- Job: one half of a clamp that holds a 25 mm carbon tube in a drone's frame. The datum is the tube's axis.
- At most places a flat plate lies 15 mm from the axis. It has 3.4 mm holes 16 mm to each side of the axis and, at some places, one on the axis.
- The opposite half has its joint face 0.25 mm beyond the axis, with 3.4 mm holes at the same 16 mm. M3 screws arrive through it and reach up to 7.75 mm into this half; others come through the plate and reach 6 mm in.
- Some tubes have a 3.1 mm cross hole facing the plate, and must not turn.
- Load: up to 170 N from the tube towards the plate.
- Two clamps can sit 10 mm apart along one tube, centre to centre.
- Outdoors, -10 to 45 °C. 1,700 a year.

The tube has to be gripped, tied to the plate and kept from turning, all within a 10 mm pitch. I make the half 8 mm thick along the tube, which leaves 2 mm between neighbours.

It is milled from 6061. The profile is the same through the thickness, so outline and half-bore can be cut together. The joint face stops 0.25 mm short of the axis, which leaves a 0.5 mm gap to close on the tube.

Both screw holes are threaded M3 right through 14.75 mm. Screws from the two sides use 7.75 + 6 = 13.75 mm, so they share one thread and don't meet. At 40 mm wide there is 2.5 mm of metal outside each thread.

The crown over the tube is 2.5 mm thick and lies flat on the plate, so the 170 N passes straight through it. A third M3 thread in the crown, five pitches long, takes a screw whose end enters the tube's cross hole.

The part in CadQuery (millimetres):

```python
"""Tapped clamp."""

import cadquery as cq

HUB_GAP = 30
TUBE_D = 25
CLAMP_W, CLAMP_T, CLAMP_PITCH, CLAMP_GAP = 40, 8, 32, 0.5

hole = 3

half = (
    cq.Workplane("XY", origin=(0, CLAMP_GAP / 2, 0))
    .box(CLAMP_W, (HUB_GAP - CLAMP_GAP) / 2, CLAMP_T, centered=(True, False, True))
    .edges("|Z")
    .fillet(1)
    .cut(cq.Workplane("XY").circle(TUBE_D / 2).extrude(CLAMP_T, both=True))
)

half = (
    half.faces(">Y")
    .workplane(origin=(0, HUB_GAP / 2, 0))
    .pushPoints([(s * CLAMP_PITCH / 2, 0) for s in (-1, 1)])
    .hole(hole)
)

# a screw in the crown keys the tube
half = (
    half.faces(">Y")
    .workplane(origin=(0, HUB_GAP / 2, 0))
    .pushPoints([(0, 0)])
    .hole(3, HUB_GAP / 2)
)

result = half
```
